We need a fixed axle for the idler at the front of a robot track, two per robot, 600 a year.

Datum: the hull wall's outer face, distances outward in mm. The axle stands on the wall at 0 and ends against a bracket at 50.5. One M5 screw runs through everything into a T-slot nut behind the wall. The nut's tongue, 5.7 x 10, sticks out of the wall by 2.5.

Two 6804 bearings (20 x 32 x 7, inner ring 23.8 outside) carry the track. One fills 14 to 21, the other 39 to 46. Track guides run between them, down to a radius of 12. The bearings are held by DIN 471 clips, 20 x 1.2.

The track pulls with up to 274 N at 30 from the wall. Dealers change the bearings with hand tools, in dusty surroundings.

The two bearings must share one axis, so I turn both seats, both clip grooves and the bore in one chucking, and only face the far end afterwards. Aluminium 6061-T6 is ample: even as a simple beam, 274 N over 50.5 mm gives 3.5 N m, about 5 MPa at a clip groove.

The seats are 19.98 mm, so that bearings slide on by hand. Between them a 22.5 mm shoulder, 18 mm long, spaces the inner rings. It stays below their 23.8 mm edge and 0.75 mm under the track guides. The grooves are 19 mm in diameter and 1.3 mm wide, with 1.5 mm of metal outside each.

The wall end is 18 mm across, with a recess of 12 x 3.5 mm. The nut's tongue, 11.5 mm over its corners, fits in with 1 mm to spare in depth, so the axle clamps on the wall and not on the nut. The bore is 5.5 mm.

CAD program (build123d, mm):

```python
"""Idler axle."""

from build123d import *

CLEAR = {3: 3.4, 4: 4.5, 5: 5.5}  # ISO 273 medium
EDGE = 0.3  # chamfer of turned pieces
HALF = 96  # outer face of a side wall
TRACK_Y = 126
WHEEL_GAP = 18  # between the two bearings of a wheel
WHEEL_OUT, WHEEL_IN = TRACK_Y + WHEEL_GAP / 2, TRACK_Y - WHEEL_GAP / 2
BRACKET_IN = 146.5
B608 = (8, 22, 7, 12.5)
WHEEL_W = B608[2]
AXLE_D, AXLE_FOOT, AXLE_SEAT, AXLE_SHOULDER, AXLE_RECESS = 12, 18, 19.98, 22.5, (12, 3.5)
CLIP_GROOVE = 19
CLIP_GROOVE_W = 1.3
CLIP_LAND = 1.5
AXLE_L = BRACKET_IN - HALF


def outline(corners, plane=Plane.XY):
    """A polygon; a third number rounds that corner."""
    with BuildSketch(plane) as sketch:
        area = sum(a[0] * b[1] - a[1] * b[0] for a, b in zip(corners, [*corners[1:], corners[0]]))
        Polygon(*[c[:2] for c in corners[::1 if area > 0 else -1]], align=None)
        for x, y, radius in (c for c in corners if len(c) == 3):
            fillet(sketch.vertices().sort_by_distance((x, y, 0))[0], radius)
    return sketch.sketch


def turned(steps, bore=0):
    """Half section of a turned piece from (diameter, up to z) steps, with chamfered ends."""
    first, last, top = steps[0][0] / 2, steps[-1][0] / 2, steps[-1][1]
    skin = [(first - EDGE, 0), (first, EDGE)]
    for (d, z), (next_d, _) in zip(steps, steps[1:]):
        skin += [(d / 2, z), (next_d / 2, z)]
    return outline([(bore / 2, 0), *skin, (last, top - EDGE), (last - EDGE, top), (bore / 2, top)], Plane.XZ)


AXLE_SEATS = (WHEEL_IN - HALF, WHEEL_OUT - HALF)
AXLE_GROOVES = (AXLE_SEATS[0] - WHEEL_W - CLIP_GROOVE_W, AXLE_SEATS[1] + WHEEL_W)
AXLE_ENDS = (AXLE_GROOVES[0] - CLIP_LAND, AXLE_GROOVES[1] + CLIP_GROOVE_W + CLIP_LAND)

with BuildPart() as axle:
    revolve(turned([(AXLE_FOOT, AXLE_ENDS[0]), (AXLE_SEAT, AXLE_SEATS[0]), (AXLE_SHOULDER, AXLE_SEATS[1]), (AXLE_SEAT, AXLE_ENDS[1]), (AXLE_D, AXLE_L)]), Axis.Z)
    chamfer(axle.edges().filter_by(GeomType.CIRCLE).filter_by(lambda e: abs(2 * e.radius - AXLE_SEAT) < 0.01 and min(abs(e.center().Z - z) for z in AXLE_ENDS) < 0.01), EDGE)
    for z in AXLE_GROOVES:
        with BuildSketch(Plane.XY.offset(z)):
            Circle(AXLE_SHOULDER / 2)
            Circle(CLIP_GROOVE / 2, mode=Mode.SUBTRACT)
        extrude(amount=CLIP_GROOVE_W, mode=Mode.SUBTRACT)
    with Locations(-Plane.XY):
        CounterBoreHole(CLEAR[5] / 2, AXLE_RECESS[0] / 2, AXLE_RECESS[1])  # the recess clears the tongue of the T-slot nut

result = axle.part
```
